The lower half of a helicopter's main gearbox must hold the oil and the lower bearings of two upright shafts 100 mm apart; 40 are needed a year. Below the joint with its lid, the mast's bearing (47 × 12 mm) sits with its foot at 62 mm and the pinion's (52 × 15 mm) at 64, with a 40 × 7 mm shaft seal under the latter and a belt pulley turning from 79 mm down; the large gear is 164 mm across and lies between 9 and 34 mm, the pinion 44 mm across and between 7 and 36. Each bearing seat takes up to 2.9 kN sideways, the lid is held by M5 screws and two 6 mm dowels, and the case needs an M12 drain, an M12 temperature sensor and an M16 oil glass.

At 40 a year a casting pattern would not pay, so the case is milled from solid 6061-T6. The inside follows the gears: a radius of 85 mm round the large gear leaves 3 mm at its tips, and 29 mm round the pinion lets its 52 mm bearing pass. Both radii suit a large cutter.

Walls are 4 mm and the floor 5 mm, with thicker bosses round the bearings, drain, sensor and glass. The mast's seat ends 0.3 mm below its bearing, so that bearing can float and never fights the one that carries the lift. The pinion's boss ends 75 mm down, 4 mm above the pulley.

Seven screws sit in small ears outside an O-ring groove, so none of their threads opens into the oil. The glass is centred 32 mm down, where the oil just wets the lower edge of the gear.

CAD program (CadQuery, mm):

```python
"""Gear case."""

import math
import cadquery as cq

SIDES = (-1, 1)  # left, right
LEAD_IN = 0.5
PRESS = 0.02


def sin(a):
    return math.sin(math.radians(a))


def cos(a):
    return math.cos(math.radians(a))


def polar(r, a):
    return r * cos(a), r * sin(a)


def band(circles, z=0):
    """The outline of a band drawn round circles (u, v, radius), listed anticlockwise."""
    pairs = list(zip(circles, [*circles[1:], circles[0]]))
    normals = [math.degrees(math.atan2(b[1] - a[1], b[0] - a[0]) - math.acos((a[2] - b[2]) / math.dist(a[:2], b[:2]))) for a, b in pairs]

    def on(c, a):
        x, y = polar(c[2], a)
        return c[0] + x, c[1] + y

    path = cq.Workplane("XY", origin=(0, 0, z)).moveTo(*on(circles[0], normals[-1]))
    for k, c in enumerate(circles):
        start, end = normals[k - 1], normals[k]
        if k:
            path = path.lineTo(*on(c, start))
        path = path.threePointArc(on(c, start + (end - start) % 360 / 2), on(c, end))
    return path.close()


def bore(d, depth, point, direction=(0, 0, -1), lead_in=0):
    """The tool for a hole that starts at the point and runs in the direction."""
    point, direction = cq.Vector(*point), cq.Vector(*direction)
    tool = cq.Workplane(obj=cq.Solid.makeCylinder(d / 2, depth, point, direction))
    if lead_in:
        tool = tool.union(cq.Workplane(obj=cq.Solid.makeCone(d / 2 + lead_in, d / 2, lead_in, point, direction)))
    return tool


BEARINGS = {"6005": (25, 47, 12, 32), "6205": (25, 52, 15, 33.6)}  # bore, outside, width, inner ring
MODULE = 2
PINION_TEETH = 20
GEAR_TEETH = 80
PINION_X = -MODULE * (PINION_TEETH + GEAR_TEETH) / 2
CASE_ROOM, CASE_WALL, CASE_RIM, CASE_FLOOR, CASE_FLANGE = (85, 29), 4, 7, -49, 12
EAR_OUT, EAR_R, EAR_BLEND = 11, 7, 8.5
CASE_BOLTS = [*(polar(CASE_ROOM[0] + EAR_OUT, a) for a in (0, 55, 115, -115, -55)), *((PINION_X + x, y) for x, y in (polar(CASE_ROOM[1] + EAR_OUT, a) for a in (120, -120)))]
CASE_DOWELS = [polar(CASE_ROOM[0] + EAR_OUT, 28), (PINION_X - CASE_ROOM[1] - EAR_OUT, 0)]
CORD_GROOVE = (2.8, 1.5)
CORD_OUT = 3.5
DRAIN = (55, -13)
OIL_SENSOR = (55, 13)
DRAIN_Z = -62
SIGHT_AZIMUTH, SIGHT_FACE, SIGHT_HALF, SIGHT_Z, SIGHT_THREAD = -27, 95, 14, -32, 16  # the oil stands at the middle of the glass
FOOT_BEARING_Z = -62
PINION_BEARINGS_Z = (-64, -5)
PINION_SEAL_Z = -75
END_FLOAT = 0.3


def case_outline(out):
    return band([(0, 0, CASE_ROOM[0] + out), (PINION_X, 0, CASE_ROOM[1] + out)])


floor = CASE_FLOOR - CASE_WALL - 1

# flange with its ears blended in
ears = CASE_BOLTS + CASE_DOWELS
rim = case_outline(CASE_RIM + 0.01).extrude(-CASE_FLANGE).solids().val()


def ear_corner(edge):
    c = edge.Center()
    return any(abs(math.dist((c.x, c.y), p) - EAR_R) < 0.01 for p in ears) and rim.isInside(c)


case = (
    case_outline(CASE_RIM)
    .extrude(-CASE_FLANGE)
    .union(cq.Workplane("XY").pushPoints(ears).circle(EAR_R).extrude(-CASE_FLANGE))
    .edges("|Z")
    .filter(ear_corner)
    .fillet(EAR_BLEND)
)

# walls and bosses
case = case.union(case_outline(CASE_WALL).extrude(floor))
case = case.union(band([(0, 0, 29), (*DRAIN, 13), (*OIL_SENSOR, 13)], floor).extrude(DRAIN_Z - floor))
boss = band([(0, 0, CASE_ROOM[0] + CASE_WALL), *((SIGHT_FACE - 2, s * SIGHT_HALF, 2) for s in SIDES)], floor).extrude(-CASE_FLANGE - floor)
case = case.union(boss.rotate((0, 0, 0), (0, 0, 1), SIGHT_AZIMUTH))
for x, r, z in ((0, 29, FOOT_BEARING_Z - 6), (PINION_X, CASE_ROOM[1] + CASE_WALL, PINION_SEAL_Z)):
    case = case.union(cq.Workplane("XY", origin=(x, 0, floor)).circle(r).extrude(z - floor))

# room and cord groove
case = case.cut(case_outline(0).extrude(CASE_FLOOR))
groove = (
    case_outline(CORD_OUT + CORD_GROOVE[0] / 2)
    .extrude(-CORD_GROOVE[1])
    .cut(case_outline(CORD_OUT - CORD_GROOVE[0] / 2).extrude(-CORD_GROOVE[1]))
)
case = case.cut(groove)

# bearing seats, seal seat, drain, oil sensor and sight glass
sight_x, sight_y = polar(SIGHT_FACE, SIGHT_AZIMUTH)
for tool in (
    bore(BEARINGS["6005"][1], CASE_FLOOR - FOOT_BEARING_Z + END_FLOAT, (0, 0, CASE_FLOOR), lead_in=LEAD_IN),
    bore(40, CASE_FLOOR - FOOT_BEARING_Z + 2, (0, 0, CASE_FLOOR)),
    bore(BEARINGS["6205"][1], CASE_FLOOR - PINION_BEARINGS_Z[0], (PINION_X, 0, CASE_FLOOR), lead_in=LEAD_IN),
    bore(44, CASE_FLOOR - PINION_BEARINGS_Z[0] + 1.5, (PINION_X, 0, CASE_FLOOR)),
    bore(32, CASE_FLOOR - PINION_SEAL_Z, (PINION_X, 0, CASE_FLOOR)),
    bore(40, 7.3, (PINION_X, 0, PINION_SEAL_Z), (0, 0, 1), LEAD_IN),
    bore(12, CASE_FLOOR - DRAIN_Z, (*DRAIN, CASE_FLOOR)),
    bore(12, CASE_FLOOR - DRAIN_Z, (*OIL_SENSOR, CASE_FLOOR)),
    bore(SIGHT_THREAD, SIGHT_FACE - CASE_ROOM[0] + 2, (sight_x, sight_y, SIGHT_Z), (-sight_x, -sight_y, 0)),
):
    case = case.cut(tool)

# bolts and dowels
case = case.cut(cq.Workplane("XY").pushPoints(CASE_BOLTS).circle(5 / 2).extrude(-CASE_FLANGE))
case = case.cut(cq.Workplane("XY").pushPoints(CASE_DOWELS).circle((6 - PRESS) / 2).extrude(-CASE_FLANGE))

result = case
```
